A toy quadcopter's controller box needs a floor that closes it and clamps its circuit board. Measure from the box centre at ground level, front toward +y.

- The shell is 29.8 x 37.8 mm inside at its rim, which stands on the ground; the lid must not stand below it.
- Shell openings to close (widths taken at z = 0, from where every side leans inward by 3 degrees): front, 29.8 mm wide up to z = 4.75, then 6.6 mm wide up to z = 8; rear, 10.6 mm wide up to z = 7.6; sides, 5.15 mm wide at y = 12 and -13.5, below motor sockets whose undersides are at z = 1.5.
- Keep clear: two 3 mm lamps at x = ±11.5, z = 4.75; a 3 mm front hole at x = 0, z = 8; two 1.4 mm leads at the rear, from z = 6 to 7.4.
- Round each lamp the shell has the upper half of a collar, 5.4 mm across and 1.8 mm proud of its front; the lid supplies the lower half.
- Board underside at z = 5, 1 mm thick, backed by bosses at (±12, ±4). These take 1.7 x 7 mm screws with heads 3.2 mm across and 1.4 mm high; tips must stop at z = 11.
- Hard landings: up to 206 N from below.
- 50,000 a year.

One ABS moulding does three jobs: floor, clamp and missing pieces of wall.

The floor is 1 mm thick and 0.15 mm clear of the shell all round. Four posts rise to the board's underside at z = 5. The screw heads sit at z = 4 in wells of 3.6 mm, 2.6 mm above the ground, and the screws pass 1 mm of post and 1 mm of board to end at z = 11. If the posts alone took a landing, 206 N over about 50 mm² would be 4 MPa.

The rear tongue stops at z = 5.9, which leaves a 1.7 mm slot for the 1.4 mm leads. The front wall rises to the lamps' centre line and carries the lower half of each lamp's hole and collar. Up to there its face leans outward by 0.6 degrees, so the mould can draw from under the collars. Short ears of the floor fill the side openings up to 0.5 mm below the motor sockets.

The part in OpenSCAD (millimetres):

```openscad
// Box lid. The floor of the box. Its tongues close the shell's notches; its posts clamp the board.

$fn = 96;

EPS = 0.01;
PITCH = 8;
PLAY = 0.2;                     // the box is this much smaller than a whole number of pitches
PLATE_H = 4;
DRAFT = 0.6;                    // on walls
SHUT_OFF = 3;                   // where one half of a mould closes on the other
CORNERS = [[-1, 1], [1, 1], [1, -1], [-1, -1]];     // front left, front right, rear right, rear left
BOX_W = 4 * PITCH - PLAY;
BOX_L = 5 * PITCH - PLAY;
BOX_H = 3 * PLATE_H;
WALL = 1;
BOX_STUD_X = 1.5 * PITCH;
SEAM = 0.15;                    // between shell and lid
LAMP_X = 11.5;
LAMP_Z = 4.75;
LAMP_HOLE = 3.3;
COLLAR_D = 5.4;
COLLAR_L = 1.8;
LID_EDGE = 0.8;
EYE_Z = 8;
EYE_D = 3;
EYE_TONGUE_W = 6.6;
SLOT_W = 10.6;
SLOT_Z = 5.9;
SCREWS = [for (c = CORNERS) [c[0] * BOX_STUD_X, c[1] * PITCH / 2]];
POST_D = 5.4;
POST_BORE = 3.6;
SCREW_CLEAR = 2.1;
BOARD_Z = 5;
JACK_W = 4.25;
JACK_MOUTH = BOX_W / 2 - 0.1;
JACK_Y = [12, -13.5];
NOTCH_W = JACK_W + 0.9;
SLOPE = tan(DRAFT);

width = BOX_W - 2 * (WALL + SEAM);


// Stands an XY profile upright, from y - depth to y.
module upright(y, depth) {
    translate([0, y, 0]) rotate([90, 0, 0]) linear_extrude(depth) children();
}

// Extrudes a profile of [y, z] points across the box.
module across(w) {
    rotate([90, 0, 90]) linear_extrude(w, center = true) children();
}

module trapezoid(w, h) {
    top = w / 2 - h * tan(SHUT_OFF);
    polygon([[-w / 2, 0], [w / 2, 0], [top, h], [-top, h]]);
}

// The part of the front wall that belongs to the lid, less a gap all round.
module front_opening(gap = 0) {
    trapezoid(BOX_W - 2 * (WALL + gap), LAMP_Z - gap);
    trapezoid(EYE_TONGUE_W - 2 * gap, EYE_Z - gap);
}

module front_holes() {
    for (x = [-LAMP_X, LAMP_X]) translate([x, LAMP_Z]) circle(d = LAMP_HOLE);
    translate([0, EYE_Z]) circle(d = EYE_D);
}

// The collars round the two lamps, of which shell and lid each keep a half.
module lamp_collars() {
    upright(BOX_L / 2 + COLLAR_L, COLLAR_L + WALL / 2)
        for (x = [-LAMP_X, LAMP_X]) translate([x, LAMP_Z]) circle(d = COLLAR_D);
}

// The lid's front wall. Up to the lamps its face leans outward, so that the mould draws from under the collars.
module lid_front() {
    inner = BOX_L / 2 - WALL - SEAM - 0.1;
    outer = BOX_L / 2 - 0.1;
    seam = LAMP_Z - SEAM;
    intersection() {
        union() {
            across(BOX_W) polygon([
                [inner, WALL], [inner, 0], [outer, 0], [outer + seam * SLOPE, seam],
                [outer + (2 * seam - EYE_Z) * SLOPE, EYE_Z],
                [inner + (EYE_Z - WALL) * SLOPE, EYE_Z]
            ]);
            lamp_collars();
        }
        upright(BOX_L / 2 + 2 * WALL, 4 * WALL) difference() {
            front_opening(SEAM);
            front_holes();
        }
    }
}

// The tongue in the rear wall, drafted from the top of the floor.
module rear_tongue() {
    outer = -BOX_L / 2 + 0.05;
    inner = outer + WALL + 2 * SEAM;
    lean = (SLOT_Z - WALL) * SLOPE;
    intersection() {
        upright(inner + WALL, 4 * WALL) trapezoid(SLOT_W - 2 * SEAM, SLOT_Z);
        across(BOX_W) polygon([
            [outer - WALL * SLOPE, 0], [inner, 0], [inner, WALL],
            [inner - lean, SLOT_Z], [outer + lean, SLOT_Z]
        ]);
    }
}

module section() {
    hull() {
        for (sx = [-1, 1]) translate([sx * (width / 2 - LID_EDGE), LID_EDGE]) circle(LID_EDGE);
        translate([-width / 2, LID_EDGE]) square([width, BOX_H - LID_EDGE]);
    }
}

difference() {
    union() {
        // its long edges are rounded
        intersection() {
            union() {
                translate([-width / 2, -BOX_L / 2 + WALL + SEAM, 0])
                    cube([width, BOX_L - 2 * (WALL + SEAM), WALL]);
                rear_tongue();
                lid_front();
            }
            upright(BOX_L, 2 * BOX_L) section();
        }
        for (y = JACK_Y)
            translate([-JACK_MOUTH, y - (NOTCH_W - 3 * SEAM) / 2, 0])
                cube([2 * JACK_MOUTH, NOTCH_W - 3 * SEAM, WALL]);
        for (p = SCREWS) translate(p)
            cylinder(h = BOARD_Z, r1 = POST_D / 2, r2 = POST_D / 2 - BOARD_Z * SLOPE);
    }
    // posts with wells for the screw heads
    for (p = SCREWS) translate([p[0], p[1], -EPS]) {
        cylinder(h = BOARD_Z - WALL + EPS, r1 = POST_BORE / 2, r2 = POST_BORE / 2 - BOARD_Z * SLOPE);
        cylinder(h = BOARD_Z + 2 * EPS, d = SCREW_CLEAR);
    }
}
```
